Two soles carry a mower's cutting head over the ground, one outside each end of its rotor, so 400 are made a year. Each bears about 540 N when rising ground lifts the head, slides forward and backward over grass, stones and ruts, and wears.

Measure y forward from the machine's rear face and z up from the ground with the head in its normal low position. The rotor's axis is at (1415, 190), its flail tips at 155 mm radius; the sole's underside must be at z 18. Above it, flush with its edge on the rotor's side, stands a 6 mm upright plate, from y 1178 to 1612, whose lower edge can be cut to follow the sole.

Sliding both ways, the sole needs a turned-up end at each side. The heel rises at 40 degrees and the toe more gently, at 27 degrees, because the toe meets most obstacles. Both bends have a 90 mm inside radius, so there is no corner to dig in.

Between the bends the flat is about 158 mm long, and the strip is 50 mm wide. That spreads 540 N over 7,900 mm², or 0.07 MPa, which turf can bear. The underside lies 17 mm below the flail tips, so the sole touches before the flails do.

I make it from 6 mm S235, laser-cut as a plain strip and rolled at heel and toe. Mild steel wears faster than a hardened grade, but it welds readily to the upright plate. Half the thickness is the wear allowance, because the strip overhangs the plate by 44 mm. With 540 N on its outer edge, spread over 88 mm of length at the plate, it bears 180 MPa when worn to 3 mm, but 405 MPa at 2 mm, and S235 yields at 235. So the sole must be renewed at 3 mm.

CAD program (build123d, mm):

```python
"""Skid runner. X runs forward from the machine's rear face, Y up from the ground, Z across the sole."""

from math import radians, sin, tan
from build123d import *

SKID_T = 6
RUNNER_W = 50
RUNNER, RUNNER_R = [(1212, 68), (1264, 24), (1476, 24), (1570, 71)], 90  # its upper face


def outline(points, plane=Plane.XY):
    """A face through corners (u, v) or (u, v, radius)."""
    corners, turns, edges = [Vector(*p[:2]) for p in points], [], []
    for k, (here, p) in enumerate(zip(corners, points)):
        back, on = ((corners[j % len(points)] - here).normalized() for j in (k - 1, k + 1))
        r, half = p[2] if len(p) > 2 else 0, radians(back.get_angle(on)) / 2
        turns.append([here + way * (r / tan(half)) for way in (back, on)] + [here + (back + on).normalized() * (r / sin(half) - r)] if r else [here] * 3)
    for (a, b, middle), following in zip(turns, turns[1:] + turns[:1]):
        if (a - b).length > 1e-6:
            edges.append(Edge.make_three_point_arc(a, middle, b))
        if (b - following[0]).length > 1e-6:
            edges.append(Edge.make_line(b, following[0]))
    face = Face(Wire(edges))
    return plane * (face if face.normal_at().Z > 0 else -face)


def folded(points, t, plane=Plane.XY, r=None):
    """The section of a bent sheet: one face runs through points, the metal lies to its left, r is the inside radius."""
    r = r or (t if t < 6 else t + 2)
    ways = [(Vector(*b) - Vector(*a)).normalized() for a, b in zip(points, points[1:])]
    near, far = [], []
    for p, a, b in zip(points, ways[:1] + ways, ways + ways[-1:]):
        turn, mitre = a.cross(b).Z, (a + b) * (t / (1 + a.dot(b)))
        radii = (0, 0) if abs(turn) < 1e-9 else (r + t, r) if turn > 0 else (r, r + t)
        near.append((*p, radii[0]))
        far.append((p[0] - mitre.Y, p[1] + mitre.X, radii[1]))
    return outline(near + far[::-1], plane)


with BuildPart() as runner:
    extrude(folded(RUNNER[::-1], SKID_T, r=RUNNER_R), amount=RUNNER_W)

result = runner.part
```
